The front half of a toy robot's head meets the back half on the plane through the ears. Heights count from the ears' axis. Below, the torso's top is a 1.5 mm plate with its upper face at -12.3 mm and an opening of 13.2 x 11.2 mm, split on the same plane; the head must neither turn nor lift out. A face window, 1.4 mm thick, about 24 mm wide and reaching from -6.6 to 10 mm, goes in from the front, is cemented in place and gets pushed by thumbs. A visor swings 75 degrees about the ears on two 3.2 mm stems, each gripped by an O-ring of 3 x 1.5 mm at 14.7 mm from the middle. Its inside has a radius of 19.3 mm at the middle, its ears start 16.6 mm out, and its lower edge must stop 15 degrees below level. Quantity: 200,000 a year.

A closed head with an opening at the neck is easiest to mould as two shells, each pulled straight off its core. This one is ABS with 1.5 mm walls.

The neck is trapped, not screwed. Half a 13 x 11 mm spigot passes the torso's opening, and a flange 2 mm wider all round lies under the plate. That leaves one screw for the whole head, in a boss 11.8 mm above the ears.

The window lies in a rebate, on a ledge 1.4 mm wide and 1.2 mm thick, so a thumb presses it onto its seat.

Half of each ear bearing is formed here, with 0.08 mm round the stem. Its groove leaves 1.2 mm for the 1.5 mm O-ring, a squeeze of a fifth. A chin tab stops the visor 15 degrees below level. The brow tab's crest has a radius of 18.7 mm, so the visor passes over it.

The model, in FreeCAD:

```python
"""Helmet front."""

import math

import FreeCAD as App
import Part
from FreeCAD import Vector

WALL, RIB, DRAFT = 1.5, 1.2, 1.0
CORE_DRAFT, SHUT_OFF = 0.6, 3.5  # on ribs, bosses and seats; where a mould's halves shut on each other
PLAY = 0.1
SCREW_D = 2.3
PILOT_UNDER, BOSS_D = 0.4, 4.6  # a pilot is so much under its screw
SPIGOT = 1.2  # each boss enters the other half's well by this much, and locates it
NECK_Z = 177.2
EAR_Z = 189.5
HEAD_NECK = (6.5, 5.5)
HELMET = [(-13, 12.8, 17), (-8.5, 15.1, 18), (-3.5, 15.8, 18.1), (2.5, 15.7, 17.3), (8.5, 13.9, 15.2), (13.5, 10.4, 11.5), (17, 5.8, 6.6)]  # z from the ears
HELMET_TOP, HELMET_SCREW_Z = 16.8, 11.8
WINDOW = [(3.7, -3.9), (4.1, -6.6), (9.5, -5.4), (11.8, -0.8), (12.5, 3.4), (12.5, 6.2), (10.3, 9.8), (3.9, 10), (3.6, 8.2)]  # upright at the sides, for the gate
WINDOW_DEPTH, WINDOW_BACK = (0.25, 1.65), 7.8  # of its faces, below the helmet's skin; its flat back, ahead of the parting
LEDGE_WIDTH, LEDGE_DEPTH = 1.4, 2.85  # the ledge on which it lies: its width, and how far its back is below the skin
VISOR_EDGES = (60, 175)
VISOR_SWING = 75
BROW_TAB_R = 18.7  # from the ears; the visor swings over it
EAR_X = (16.6, 20)
EAR_STEM_D, EAR_RING, EAR_RING_X = 3.2, (3, 1.5), 14.7  # an O-ring 3 x 1.5 in the helmet grips each stem
RING_SQUEEZE = 0.2
FRONT = App.Placement(Vector(), App.Rotation(Vector(1, 0, 0), 90))  # x along x, y up, normal -y
SIDE = App.Placement(Vector(), App.Rotation(Vector(1, 1, 1), 120))  # x along y, y up, normal +x


def sin(angle):
    return math.sin(math.radians(angle))


def cos(angle):
    return math.cos(math.radians(angle))


def tan(angle):
    return math.tan(math.radians(angle))


def rect(x0, x1, y0, y1):
    return [(x0, y0), (x1, y0), (x1, y1), (x0, y1)]


def both(points):
    """An outline from its right half."""
    return [*points, *[(-x, y) for x, y in reversed(points) if x]]


def mirrored(solid):
    """Left and right."""
    return [solid, solid.mirror(Vector(0, 0, 0), Vector(1, 0, 0))]


def inset(points, by):
    """The outline with every side moved inward."""
    following = [*points[1:], points[0]]
    turn = math.copysign(1, sum(a[0] * b[1] - a[1] * b[0] for a, b in zip(points, following)))
    moved = []
    for a, p, b in zip([points[-1], *points], points, following):
        u = Vector(p[0] - a[0], p[1] - a[1], 0).normalize()
        v = Vector(b[0] - p[0], b[1] - p[1], 0).normalize()
        step = turn * by / (1 + u.dot(v))
        moved.append((p[0] - (u.y + v.y) * step, p[1] + (u.x + v.x) * step))
    return moved


def outline(points, height, radius=0):
    """A closed wire, with its corners rounded if there is a radius."""
    corners = [Vector(x, y, height) for x, y in points]
    if not radius:
        return Part.makePolygon([*corners, corners[0]])
    arcs = []
    for a, p, b in zip([corners[-1], *corners], corners, [*corners[1:], corners[0]]):
        u, v = (a - p).normalize(), (b - p).normalize()
        half = u.getAngle(v) / 2
        reach = radius / math.tan(half)
        middle = p + (u + v).normalize() * (radius / math.sin(half) - radius)
        arcs.append((p + u * reach, middle, p + v * reach))
    edges = []
    for arc, after in zip(arcs, [*arcs[1:], arcs[0]]):
        edges += [Part.Arc(*arc).toShape(), Part.makeLine(arc[2], after[0])]
    return Part.Wire(edges)


def pad(points, start, end, taper=CORE_DRAFT, plane=FRONT, radius=0):
    """An outline drawn from start to end along the plane's normal; it narrows on the way by the taper."""
    near = outline(points, start, radius)
    if not taper:
        solid = Part.Face(near).extrude(Vector(0, 0, end - start))
    else:
        lean = abs(end - start) * tan(taper)
        far = outline(inset(points, lean), end, radius and max(radius - lean, 0.3))
        solid = Part.makeLoft([near, far], True, True)
    return solid.transformed(plane.toMatrix())


def turned(profile, at=(0, 0), plane=FRONT):
    """A profile of (radius, height) revolved about the plane's normal."""
    x, y = at
    points = [Vector(x + r, y, height) for r, height in profile]
    face = Part.Face(Part.makePolygon([*points, points[0]]))
    return face.revolve(Vector(x, y, 0), Vector(0, 0, 1), 360).transformed(plane.toMatrix())


def peg(d, start, end, at=(0, 0), taper=CORE_DRAFT, plane=FRONT):
    """A round peg, or the pin for a hole, d across at its start."""
    return turned([(0, start), (d / 2, start), (d / 2 - abs(end - start) * tan(taper), end), (0, end)], at, plane)


def beyond(solid):
    """What lies ahead of the parting."""
    return solid.common(Part.makeBox(100, 60, 100, Vector(-50, -60, -50)))


def boss(at, meet, root):
    return peg(BOSS_D, meet, root, at, -CORE_DRAFT)


def pilot(at, meet, end, d=SCREW_D):
    """The hole in which a screw forms its own thread, with a lead-in."""
    way, r = math.copysign(1, end - meet), (d - PILOT_UNDER) / 2
    return turned([(0, meet), (d / 2 + 0.1, meet), (r, meet + 0.35 * way), (r - abs(end - meet) * tan(0.55), end), (0, end)], at)


def half_shell(skin, room, at, depth):
    """One half of a screwed housing, with a boss at a place and a pilot of a depth."""
    shell = skin.cut(room.cut(boss(at, -SPIGOT, 30)))
    return shell.fuse(boss(at, -SPIGOT, 0)).cut(pilot(at, -SPIGOT, depth))


def column(rows, wall=0.0, full=2.3):
    """The front half of a smooth upright body. full: 2 gives ellipses, 3 is squarer."""
    line = Part.BSplineCurve()
    line.interpolate([Vector(a, b, z) for z, a, b in rows])
    length, wires, count = line.length(), [], 14
    for k in range(count):
        p, t = line.getD1(line.parameterAtDistance(length * k / (count - 1), line.FirstParameter))
        a, b = (size - wall * min(math.hypot(1, slope / t.z), 2.2) for size, slope in ((p.x, t.x), (p.y, t.y)))
        points = []
        for angle in range(-15, 196, 15):
            r = (abs(cos(angle)) ** full + abs(sin(angle)) ** full) ** (-1 / full)
            points.append(Vector((a - b * r * sin(angle) * tan(2)) * r * cos(angle), -b * r * sin(angle), p.z))
        curve = Part.BSplineCurve()
        curve.interpolate(Points=points, Parameters=[float(i) for i in range(len(points))])
        wires.append(Part.Wire([curve.toShape(), Part.makeLine(points[-1], points[0])]))
    return beyond(Part.makeLoft(wires, True, False, False, 8))


def slab(z0, z1, half=80, depth=40):
    """The space between two heights, drafted away from the parting."""
    return pad(rect(-half, half, z0, z1), 0, depth)


def neck(size, face):
    """A hollow spigot under a face; its flange is trapped in the piece below. Gives the outside and the inside."""
    half, depth = size
    flange = face - WALL - 0.5
    outside = slab(flange - 1, face + 1, half, depth).fuse(slab(flange - WALL, flange, half + 2, depth + 2))
    return outside, pad(rect(-half + WALL, half - WALL, flange - 3, face + 3), -1, depth - WALL, SHUT_OFF)


def ray(angle, radius):
    """(y, z) of a point so many degrees up from straight ahead of the ears."""
    return -radius * cos(angle), radius * sin(angle)


def ear_holes():
    """The bearings of the ear pins, each with a groove that squeezes its O-ring by a fifth."""
    bore, groove, half = EAR_STEM_D / 2 + 0.08, EAR_STEM_D / 2 + (1 - RING_SQUEEZE) * EAR_RING[1], 0.6 * EAR_RING[1]
    sides = [(bore, EAR_RING_X - half), (groove, EAR_RING_X - half + 0.05), (groove, EAR_RING_X + half - 0.05), (bore, EAR_RING_X + half)]
    hole = turned([(0, 11), (bore, 11), *sides, (bore, EAR_X[0] + 1), (0, EAR_X[0] + 1)], plane=SIDE)
    return [hole, hole.rotated(Vector(0, 0, 0), Vector(0, 1, 0), 180)]


def window_opening():
    """What the ledge leaves open behind the window."""
    return pad(inset(both(WINDOW), LEDGE_WIDTH), WINDOW_BACK - RIB - 0.5, 22, -DRAFT)


floor = NECK_Z + PLAY - EAR_Z
skin = column(HELMET)
skin = skin.fuse(column(HELMET, -0.5).common(pad(inset(both(WINDOW[1:-1]), -1.5), 5, 25, 2, FRONT, 2)))
skin = skin.common(slab(floor, HELMET_TOP))
ear = turned([(0, 12.5), (8, 12.5), (7.6, EAR_X[0] - 0.9), (6.4, EAR_X[0] - 0.35), (0, EAR_X[0] - PLAY)], plane=SIDE)
skin = skin.fuse(mirrored(beyond(ear)))
lowered = VISOR_EDGES[0] - VISOR_SWING

# the brow tab, and the chin tab that stops the visor
brow = pad([(-8, 8.4), (-16.6, 8.6), *(ray(angle, BROW_TAB_R) for angle in (36, 47, 57)), (-6, 16)], -4, 4, 0, SIDE)
brow = brow.common(pad(rect(-3.4, 3.4, 0, 20), 0, 25, DRAFT))
jaw = pad([ray(lowered, 16), ray(lowered, 20.6), (-19.9, -7.5), (-18.9, floor + 0.25), (-14, floor + 0.2)], -5, 5, 0, SIDE)
jaw = jaw.common(pad([(-4.1, -13), (4.1, -13), (3.2, -3), (-3.2, -3)], 0, 25, DRAFT))
skin = skin.fuse([brow, jaw])

room = column(HELMET, WALL).common(slab(floor + WALL, HELMET_TOP - WALL))
room = room.cut(pad(inset(both(WINDOW[1:-1]), -RIB), WINDOW_BACK - RIB, 22, -DRAFT).cut(column(HELMET, LEDGE_DEPTH)))
outside, inside = neck(HEAD_NECK, floor)
screw_at = (0, HELMET_SCREW_Z)
bearing = pad(rect(EAR_RING_X - 1.7, EAR_X[0], -3.7, 3.7), 0, 14, -CORE_DRAFT).common(column(HELMET, WALL / 2))

helmet = half_shell(skin, room, screw_at, 10)
helmet = helmet.fuse([outside, *mirrored(bearing)])
helmet = helmet.cut([inside, *ear_holes()])
helmet = helmet.cut(pad(both(WINDOW), WINDOW_BACK, 22, -0.5).cut(column(HELMET, WINDOW_DEPTH[1])))
helmet = helmet.cut(window_opening())

result = helmet.removeSplitter()
Part.show(result)
```
